The part hangs a rotary wrist under the arm of a sprue picker, and holds a plug socket for the gripper's switch. Datum: the wrist axis and the top of the wrist's housing; z up.

- Arm above: end face from x = -8 to 12, 36 mm wide, with M5 threads 15 mm deep at x = 2, y = ±13.
- Housing below: flat top from x = -23 to 27, y = ±38; its side stands out to x = 31. Four M4 screws come up through it at x = 4 and 14, y = ±22, and reach z = 7.5.
- The wrist's shaft turns on the axis and ends level with the housing's top. Its upper ball bearing, 12 x 21 x 5 mm, ends 0.2 mm lower, and only this part keeps the outer ring from rising out of the housing.
- Socket: M8 x 1, pointing down at x = 39, with a flange 3 mm thick below, a nut 4 mm high above and 10 mm of thread. Its plug, 10 mm in diameter, hangs beside the housing.
- A stuck sprue bends the joint by 15 N m about the y axis; the load with the arm level, by 6 N m about the x axis.
- Required: 400 a year.

Two screw patterns that overlap in plan have to meet in one flat piece, so I mill it from 10 mm 6061 plate and anodise it.

The arm's two M5 screws go in first, from below. Their heads are sunk 5.5 mm, and the housing then covers them. The 15 N m pries over the arm's edge, 10 mm away, and loads each with about 750 N. The housing's four M4 screws go into threads tapped right through; 7.5 mm of each is engaged.

The plate is 44 x 76 mm, which covers the arm's end and most of the housing's top. A recess 18 mm wide and 1 mm deep keeps it off the turning shaft and the bearing's inner ring; the plate around it reaches 1.5 mm over the outer ring and holds that in.

An ear, 18 mm wide, reaches rearward to carry the socket in an 8.5 mm hole at x = 39. There the plug clears the housing's side by 3 mm. The ear is only 4 mm thick, to suit the socket's thread, and it lies at the top, which leaves 6 mm beneath it for the socket's flange.

The part in FreeCAD (millimetres):

```python
"""Wrist plate. Origin on the wrist axis, in the underside of the wrist's housing: the brief's datum, the housing's top, is at z = 42 here."""

import FreeCAD as App
import Part
from FreeCAD import Vector

CLEAR = {3: 3.4, 4: 4.5, 5: 5.5, 6: 6.6, 8: 9, 10: 11, 16: 17.5}
CAP_HEAD = {3: 5.5, 4: 7, 5: 8.5, 6: 10, 8: 13, 10: 16, 12: 18}
SOCKET_HOLE = 8.5  # M8 x 1 sensor sockets, IEC 61076-2-104
BEAM_T = 20
ARM_X = 44
END_SCREW_Y = 13
WRIST_X = 52
WRIST_PLATE_T = 10
WRIST_PLATE_X = (-20, 24)
WRIST_H = 42
WRIST_Y = 38
WRIST_SCREWS = [(x, y) for x in (4, 14) for y in (-22, 22)]
EAR_X = 39
EAR_T = 4


def drilled(points, d, depth):
    return [Part.makeCylinder(d / 2, depth, Vector(*p)) for p in points]


def screw_holes(points, size, depth, sunk):
    """Clearance holes for cap screws, their heads sunk so deep."""
    heads = drilled(points, CAP_HEAD[size] + 1, sunk)
    shanks = drilled([(x, y, z + sunk) for x, y, z in points], CLEAR[size], depth - sunk)
    return heads + shanks


ARM_AXIS = ARM_X + BEAM_T / 2 - WRIST_X

top, (x0, x1) = WRIST_H + WRIST_PLATE_T, WRIST_PLATE_X
side = [(x0, WRIST_Y, 2), (x1, WRIST_Y, 2), (x1, 9, 7), (EAR_X + 9, 9, 8)]  # the ear takes the sprue switch's socket

corners = [Vector(x, y, WRIST_H) for x, y, r in side]
corners += [Vector(x, -y, WRIST_H) for x, y, r in reversed(side)]
profile = Part.makePolygon(corners + corners[:1])
part = Part.Face(profile).extrude(Vector(0, 0, WRIST_PLATE_T))

for x, y, r in side:
    middles = [Vector(x, v, WRIST_H + WRIST_PLATE_T / 2) for v in (-y, y)]
    edges = [e for e in part.Edges if any((e.CenterOfMass - m).Length < 1e-4 for m in middles)]
    part = part.makeFillet(r, edges)

part = part.cut(Part.makeBox(2 * EAR_X - x1, 2 * WRIST_Y, WRIST_PLATE_T - EAR_T, Vector(x1, -WRIST_Y, WRIST_H)))

holes = drilled([(EAR_X, 0, top - EAR_T)], SOCKET_HOLE, EAR_T)
holes += drilled([(0, 0, WRIST_H)], 18, 1)
holes += screw_holes([(ARM_AXIS, y, WRIST_H) for y in (-END_SCREW_Y, END_SCREW_Y)], 5, WRIST_PLATE_T, sunk=5.5)
holes += drilled([(x, y, WRIST_H) for x, y in WRIST_SCREWS], 4, WRIST_PLATE_T)
for hole in holes:
    part = part.cut(hole)

result = part.removeSplitter()
Part.show(result)
```
